Closes the upper coil ends of a motor against damp and touch. Heights are from the stator's end disc, radii from the axis.

- Coil ends: radius 16 to 30.8 (31 up to height 6.5, where the wires rise from the slots), height 0 to 14, upper outer edge rounded by 1 mm, live at 230 V.
- Central neck of the insulation: PA6-GF30, outside radius 15.8 at height 15.2; the only place to fix to.
- Rotor: turns close outside. Its inner face has radius 34 beside the coils and 33.5 at height 14.8, then domes in to radius 19.5 at height 22.8.
- Nothing may come loose inside the rotor, which can't be opened without taking the fan apart.
- Up to 130 °C; must not spread flame.
- 50,000 a year.

A screw or clip could work loose next to the rotor, so the cover is welded to the neck by ultrasound. That asks for the neck's own plastic, flame-retardant PA6-GF30.

It is a plain cap with 1.2 mm walls all over, drawn from a two-plate mould with 1° of draft. The outside radius is 32.8 at the open edge, and the side wall stays about 1 mm or more from the rotor. Inside, it stays about 0.5 mm off the coils, and the roof just meets their tops. The upper outer edge is rounded by 2.5 mm, because a square corner would come within half a millimetre of the dome.

The hole in the roof has radius 15.8 once welded. It is moulded 0.25 mm smaller in diameter, and that ring melts into the joint. A 0.25 mm chamfer on the inner edge guides it onto the neck.

The model, in FreeCAD:

```python
"""Winding cover. A closed cap over the heads, welded to the insulation's neck."""

import math

import FreeCAD as App
import Part
from FreeCAD import Vector

NECK_OUT = 16
NECK_DRAFT = 0.2
COIL_H = 14
COVER_T, COVER_R = 1.2, 32.8


def circles(body, z):
    """A body's round edges at one height, the smallest first."""
    edges = [e for e in body.Edges if isinstance(e.Curve, Part.Circle) and abs(e.CenterOfMass.z - z) < 0.01]
    return sorted(edges, key=lambda e: e.Curve.Radius)


def cap(radius, height, rounding):
    """A solid cap with 1 degree of draft and a rounded top edge."""
    body = Part.makeCone(radius, radius - height * math.tan(math.radians(1)), height)
    return body.makeFillet(rounding, circles(body, height))


melt = 0.0

outside = cap(COVER_R, COIL_H + COVER_T, 2.5)
# the wall is COVER_T thick square to the drafted side
inside = cap(COVER_R - COVER_T / math.cos(math.radians(1)), COIL_H, 2.5 - COVER_T)
cover = outside.cut(inside)
cover = cover.cut(Part.makeCylinder(NECK_OUT - NECK_DRAFT - melt / 2, COIL_H + 2 * COVER_T, Vector(0, 0, 0)))
cover = cover.makeChamfer(0.25, [circles(cover, COIL_H)[0]])

result = cover
Part.show(result)
```
